A status lamp sits on a circuit board under the roof of a toy drone, and its light must show on top.

- The roof has a round bore, 4.5 mm across. Its inner end is a flat seat, 6.4 mm across, facing down; take that seat as z = 0.
- The roof's outer surface is 1.39 mm above the seat. Over the last 0.35 mm below that surface the bore widens into a ring recess, 5.5 mm across at its floor and 5.8 mm at the top.
- The circuit board's top is 2.6 mm below the seat, with the lamp on it.
- The piece goes in from inside the roof and must not push out or fall out.
- The lamp should appear as an even spot, not a bright point.
- Yearly need: 200,000.

Light has to pass but spread, which calls for a translucent plastic; PC also stands knocks on the top. It is a small round piece, moulded with the parting under its flange and gated into the flange, where the mark is hidden.

The body is 4.4 mm across, 0.1 mm less than the bore. It ends 0.1 mm proud of the roof, with its rim rounded by 0.3 mm. A flange 6.2 mm across and 1 mm thick bears on the seat, so the disc cannot be pulled out upward, and cement holds it from below. That leaves 1.6 mm between flange and board.

A blind well about 2.5 mm across rises from below over the lamp. It leaves 1.05 mm of plastic at the top, close to the flange's 1 mm, so the moulding has no thick core.

The model, in FreeCAD:

```python
"""Disc. Lens over the status lamp."""

import math
import FreeCAD as App
import Part
from FreeCAD import Vector

TOP, CROWN_R = 21.4, 120
HOOD_RISE = 0.8
DISC_X = -5.2
DISC_D = 4.5
DISC_SEAT, DISC_FLANGE = 20.7, 6.2
PLAY = 0.1  # the body's diameter is this much less than the bore's


def turned(*profile):
    """Points (r, z) revolved about z."""
    points = [Vector(r, 0, z) for r, z in profile]
    face = Part.Face(Part.makePolygon(points + points[:1]))
    return face.revolve(Vector(0, 0, 0), Vector(0, 0, 1), 360)


def crown_z(r, rise=0.0):
    return TOP - CROWN_R + math.sqrt((CROWN_R + rise) ** 2 - r * r)


high, r = crown_z(DISC_X, HOOD_RISE) - DISC_SEAT + 0.1, (DISC_D - PLAY) / 2
disc = turned((1.3, -1), (DISC_FLANGE / 2, -1), (DISC_FLANGE / 2 - 0.03, 0), (r, 0), (r, high), (0, high), (0, high - 1.05), (1.25, high - 1.05))
rim = [e for e in disc.Edges if isinstance(e.Curve, Part.Circle) and e.CenterOfMass.z > high - 0.01]
disc = disc.makeFillet(0.3, rim)

result = disc
Part.show(result)
```
